End-of-stroke cushion for a 10 mm bore air cylinder, one on each side of the piston; 12,000 a year.

It sits against the piston's flat face, round a metal collar 1.5 mm long. The collar is 5.4 mm across for the first 0.5 mm and about 5 mm beyond. It must stay on by itself. The stops it hits are flat metal rings: one offers a face from 5.6 to 7.9 mm across, the other from 4.6 to 7.4 mm. Metal must never meet metal.

The moving parts weigh about 22 g and arrive at up to 500 mm/s, after which air keeps pressing with 46 N. When the air reverses, it has to reach the whole piston at once, although the cushion is still seated. Length is scarce: 3 mm at most. Air is dry, with some grease, at 5 to 50 °C. Assemblers should not have to look which way round it goes.

At 12,000 a year a small injection mould pays, and TPU stands grease and repeated blows.

The ring is 8 mm outside, which covers both stop faces. Stretched over the collar it grows to about 8.5 mm at its foot, and still leaves air 0.7 mm all round in the bore. Its 4.6 mm bore stretches over the collar and grips it. At 2.5 mm long it stands 1 mm beyond the collar, so rubber lands first. The TPU should be about 90 Shore A: with a modulus near 30 MPa, the blow of 2.75 mJ and the 46 N together squeeze it by about 0.4 mm, and metal stays off metal. A grade of 60 Shore A would give way by more than the 1 mm. The holding pressure is about 46 / 22 = 2 MPa on the smaller stop face.

A seated plain ring would shut air out from under it and leave only the area outside 8 mm, 28 mm², to start the piston. A vent 1 mm wide and 0.4 mm deep therefore crosses each face. Both faces have one, so the part fits either way round. The two vents lie at right angles, so they never thin the same place.

The model, in OpenSCAD:

```openscad
// Bumper. A vent across each face lets the air under a seated bumper, whichever way round it is fitted.

$fn = 96;

bumper_d = 8;
bumper_bore = 4.6;
bumper_l = 2.5;  // stretched over the collars
vent_w = 1;
vent_depth = 0.4;
eps = 0.01;

module bumper() {
    difference() {
        cylinder(d = bumper_d, h = bumper_l);
        translate([0, 0, -eps])
            cylinder(d = bumper_bore, h = bumper_l + 2 * eps);
        translate([-vent_w / 2, -bumper_d, -eps])
            cube([vent_w, 2 * bumper_d, vent_depth + eps]);
        translate([-bumper_d, -vent_w / 2, bumper_l - vent_depth])
            cube([2 * bumper_d, vent_w, vent_depth + eps]);
    }
}

bumper();
```
